- It joins shaft, magnet ring and propeller of a drone's outrunner motor. Datum: the magnet ring's upper end, z = 0, up positive.
- Magnet ring: 47.5 mm outside, 45.5 bore, bonded on.
- Shaft: 6.02 mm press seat from z 6.5 to 14.5, above an 8 mm collar ending at z 6.5.
- Propeller: hub 15 mm across, seated at z 15, clamped by a nut on the shaft. It is driven by 2 mm pins, 2.5 proud, on a 10.6 mm circle: at 90 and 270° for one hand, at 60, 180 and 300° for the other. One cap serves both.
- Below: windings up to z −1.6, out to radius 19.2; they need cooling air.
- Around: a 50 mm bore up to z 4.
- Duty: 10,000 rpm, 0.25 N m peak, 15 N thrust. The rotor must be balanced after assembly.
- 750 a year, outdoors.

Run-out matters most at 10,000 rpm, so I turn the cap from 6061 bar and cut the spigot and the shaft bore in one chucking. The spigot is 45.46 mm across and 1.5 deep, which leaves 0.02 mm a side for adhesive in the ring.

The hub is 19 mm across and grips the shaft over 8 mm. A cone, 1.8 to 2 mm thick, joins it to the rim. Six curved vents, 7 mm wide, are milled through the cone and rim for the windings' air, leaving spokes of about 3.4 mm.

Between the vents, on a 20.2 mm radius, are six M2 threads; shims under their screws balance the rotor. An M3 grub screw backs up the press fit.

All five pin holes go into every cap, 3.5 mm deep and 0.02 under size. The pins fitted then decide which propeller it takes, and one piece covers both hands.

CAD program (build123d, mm):

```python
"""Rotor cap. Here the magnet ring's upper end lies at z = 11, so every height is 11 more than in the brief."""

import math
from build123d import *

LEAD_IN, GLUE_GAP = 0.3, 0.02  # the gap is on each side
RING_D = 47.5
RING_BORE = 45.5
RING_TOP = 11
CAP_RIM, CAP_CONE, CAP_HUB_D, CAP_SHOULDER, CAP_TOP, CAP_SEAT, CAP_SPIGOT, CAP_RECESS = 14, 18, 19, 20.5, 26, 17.5, 1.5, 43
CAP_VENTS, CAP_VENT_R, CAP_VENT_W, CAP_VENT_ARC, GRUB_Z = 6, 16, 7, 22, 23
BALANCE_R = 20.2  # a screw between each two vents; shims under them balance the bell
DRIVE_PIN = (2, 6)
DRIVE_R = 5.3
DRIVE_PROUD = 2.5
DRIVE_PRESS = 0.02
DRIVE_ANGLES = {False: (90, 270), True: (60, 180, 300)}  # two pins for an anticlockwise propeller, three for a clockwise one: neither seats on the other's
SHAFT_D = 6


def polar(r, angle, across=0):
    a = math.radians(angle)
    return r * math.cos(a) - across * math.sin(a), r * math.sin(a) + across * math.cos(a)


def half_section(points):
    """The (radius, z) outline of a turned piece."""
    with BuildSketch(Plane.XZ) as s:
        Polygon(*points, align=None)
    return s.sketch


def discs(plane, places, d):
    with BuildSketch(plane) as s:
        with Locations(*places):
            Circle(d / 2)
    return s.sketch


def level(z):
    return Plane.XY.offset(z)


BALANCE_PLACES = [polar(BALANCE_R, k * 360 / CAP_VENTS) for k in range(CAP_VENTS)]


def cap_outside():
    spigot = RING_BORE / 2 - GLUE_GAP
    return [(CAP_HUB_D / 2 - 0.5, CAP_TOP), (CAP_HUB_D / 2, CAP_TOP - 0.5), (CAP_HUB_D / 2, CAP_SHOULDER), (CAP_CONE, CAP_RIM),
            (RING_D / 2 - 0.5, CAP_RIM), (RING_D / 2, CAP_RIM - 0.5), (RING_D / 2, RING_TOP), (spigot, RING_TOP),
            (spigot, RING_TOP - CAP_SPIGOT + LEAD_IN), (spigot - LEAD_IN, RING_TOP - CAP_SPIGOT)]


def cap_inside():
    return [(CAP_RECESS / 2, RING_TOP - CAP_SPIGOT), (CAP_RECESS / 2, RING_TOP + 0.5), (CAP_CONE, RING_TOP + 0.5), (CAP_HUB_D / 2 + 1, CAP_SEAT), (SHAFT_D / 2, CAP_SEAT)]


def drive_places(*hands):
    return [polar(DRIVE_R, a) for clockwise in hands for a in DRIVE_ANGLES[clockwise]]


def cap_vents():
    with BuildSketch(level(RING_TOP)) as s:
        for k in range(CAP_VENTS):
            a = (k + 0.5) * 360 / CAP_VENTS
            SlotArc(Edge.make_circle(CAP_VENT_R, start_angle=a - CAP_VENT_ARC / 2, end_angle=a + CAP_VENT_ARC / 2), CAP_VENT_W)
    return s.sketch


with BuildPart() as p:
    revolve(half_section([(SHAFT_D / 2, CAP_TOP), *cap_outside(), *cap_inside()]), Axis.Z)
    extrude(cap_vents(), CAP_TOP - RING_TOP, mode=Mode.SUBTRACT)
    extrude(discs(Plane.YZ, [(0, GRUB_Z)], 3), CAP_HUB_D / 2, mode=Mode.SUBTRACT)
    extrude(discs(level(CAP_RIM), BALANCE_PLACES, 2), RING_TOP - CAP_RIM, mode=Mode.SUBTRACT)
    extrude(discs(level(CAP_TOP), drive_places(False, True), DRIVE_PIN[0] - DRIVE_PRESS), DRIVE_PROUD - DRIVE_PIN[1], mode=Mode.SUBTRACT)

result = p.part
```
